The encoder lead of our motor ends in a twelve-way plug, and we need a grip round its back that also protects the cable from sharp bends. Measure along the plug, with zero 24 mm behind its rear edge and the cable coming in from behind.

The cable is 6 mm across, with a PVC jacket. Its cores fan out inside a potted block, 25.4 wide and 9 high, from 2 to 24 mm. The plug starts at 24 and is 27 mm long, 26.4 wide and 9.6 high, with small tabs at its rear edge, 27.2 wide and 10.8 high. Over its first 12 mm the underside stands 0.6 mm lower. Its front 15 mm must stay clear for the mating half and the catch. People pull the plug out by this grip and lift the motor by the cable, about 6 N. It stays dry. We make 50,000 leads a year.

Moulding the grip straight over the wired plug saves screws and a second half. With PVC it also fuses to the cable's PVC jacket, so a pull on the cable goes into the shell and not into the contacts.

The shell is 33 mm long, 29.4 wide and 13.6 high. It covers the first 9 mm of the plug, encloses its tabs so that they can't pull out, and leaves 18 mm free. Over the potted block the wall is 2.3 mm. Four low ribs on each broad face give the fingers a hold.

Behind it a tail 15 mm long tapers from 11 to 9 mm. Three slots from above and three from below make it bend gradually instead of at one edge. Four pins must hold the block central while the melt flows in, and they leave four 1.3 mm holes, which is acceptable on a dry plug.

The part in CadQuery (millimetres):

```python
"""Backshell. From its rear wall; the strain relief runs back along -X, and fuses with the jacket. Four pins hold the insert in the mould, and leave their holes."""

import cadquery as cq

SIGNAL_GLAND = dict(cable=6, thread=10, screwed=4.7, bush=2.2, flats=13, holes=10.8, turn=31.5)
PLUG_PITCH = 4.2
PLUG_L = 27
PLUG_RIM = 1.2
PLUG_H = 2 * PLUG_PITCH + PLUG_RIM
PLUG_STEP_L = 12
PLUG_STEP_H = 0.6
SHELL_L, SHELL_W, SHELL_H, SHELL_GRIP, SHELL_WALL = 33, 29.4, 13.6, 9, 2
SHELL_RIBS, SHELL_RIB_FROM, SHELL_RIB_PITCH, SHELL_RIB_L, SHELL_RIB_W, SHELL_RIB_H = 4, 4, 4.2, 23.5, 1.5, 0.55
INNER_MOULD_W = 25.4
INNER_MOULD_H = 9
TAIL_L, TAIL_ROOT_D, TAIL_TIP_D, TAIL_SLOTS, TAIL_SLOT_PITCH, TAIL_SLOT_W = 15, 11, 9, 3, 3.6, 1.5


def plug_width(columns):
    return columns * PLUG_PITCH + PLUG_RIM


def plug_block(columns, tab_w, tab_h):
    """The outside of a housing: a catch on top, a step below, and a tab at each rear edge."""
    width, top = plug_width(columns), PLUG_H / 2
    block = (
        cq.Workplane("YZ")
        .rect(width, PLUG_H)
        .extrude(PLUG_L)
        .edges("|X")
        .edges("<Y and <Z")
        .chamfer(1)
    )
    step = (
        cq.Workplane("XY", origin=(0, 0, -top - PLUG_STEP_H))
        .box(PLUG_STEP_L, width, top, centered=(False, True, False))
    )
    tabs = cq.Workplane("YZ").rarray(tab_w - 3.4, 1, 2, 1).rect(3.4, tab_h).extrude(1)
    catch = (
        cq.Workplane("XZ")
        .polyline([(PLUG_L - 4, top), (PLUG_L - 0.6, top), (PLUG_L - 3, top + 1.5), (PLUG_L - 4, top + 1.5)])
        .close()
        .extrude(1.7, both=True)
    )
    return block.union(step).union(tabs).union(catch)


def signal_plug_block():
    """Its tabs anchor it in the backshell."""
    return plug_block(6, plug_width(6) + 0.8, PLUG_H + 2 * PLUG_STEP_H)


PLUG_IN_SHELL = SHELL_L - SHELL_GRIP


def inner_mould_block():
    return (
        cq.Workplane("YZ", origin=(SHELL_WALL, 0, 0))
        .rect(INNER_MOULD_W, INNER_MOULD_H)
        .extrude(PLUG_IN_SHELL - SHELL_WALL)
        .edges("|X")
        .fillet(1)
    )


def backshell_insert(lead):
    """What the backshell is moulded over: plug, inner mould, and the jacket for that length beyond the tail."""
    jacket = (
        cq.Workplane("YZ", origin=(-TAIL_L - lead, 0, 0))
        .circle(SIGNAL_GLAND["cable"] / 2)
        .extrude(lead + TAIL_L + SHELL_WALL)
    )
    return (
        inner_mould_block()
        .union(signal_plug_block().translate((PLUG_IN_SHELL, 0, 0)))
        .union(jacket)
    )


# Upper half of the shell, with its pin holes
half = (
    cq.Workplane("XY", origin=(SHELL_L / 2, 0, 0))
    .placeSketch(cq.Sketch().rect(SHELL_L, SHELL_W).vertices().fillet(1))
    .extrude(SHELL_H / 2, taper=1)
    .faces(">Z")
    .edges()
    .fillet(0.7)
    .faces(">Z")
    .workplane(origin=(0, 0, 0))
    .pushPoints([(SHELL_RIB_FROM + 1.5 * SHELL_RIB_PITCH, y) for y in (-8.4, 8.4)])
    .hole(2 * 0.65, (SHELL_H - INNER_MOULD_H) / 2)
)

# Shallow panel
panel = (
    cq.Workplane("XY", origin=(25.3, 0, SHELL_H / 2 - 0.35))
    .box(7.5, SHELL_RIB_L, 0.35, centered=(True, True, False))
    .edges("|Z")
    .fillet(1)
)
half = half.cut(panel)

# Grip ribs: round bars, sunk in the face
rib_r = SHELL_RIB_W / 2
for k in range(SHELL_RIBS):
    rib = (
        cq.Workplane("XZ", origin=(0, SHELL_RIB_L / 2, 0))
        .center(SHELL_RIB_FROM + k * SHELL_RIB_PITCH, SHELL_H / 2 + SHELL_RIB_H - rib_r)
        .circle(rib_r)
        .extrude(SHELL_RIB_L)
        .edges("%CIRCLE")
        .fillet(rib_r - 0.1)
    )
    half = half.union(rib)

# Strain relief, slotted from above and below
tail = (
    cq.Workplane("XY")
    .polyline([(-TAIL_L, 0), (-TAIL_L, TAIL_TIP_D / 2), (0.5, TAIL_ROOT_D / 2), (0.5, 0)])
    .close()
    .revolve(360, (0, 0), (1, 0))
)
slots = (
    cq.Workplane("XY", origin=(0, 0, 1.2))
    .pushPoints([(-TAIL_L + 2.4 + k * TAIL_SLOT_PITCH, 0) for k in range(TAIL_SLOTS)])
    .rect(TAIL_SLOT_W, 14)
    .extrude(5, taper=-2)
)

shell = (
    half.union(half.mirror("XY"))
    .union(tail)
    .cut(slots)
    .cut(slots.mirror("XY"))
    .cut(backshell_insert(1))
)

result = shell
```
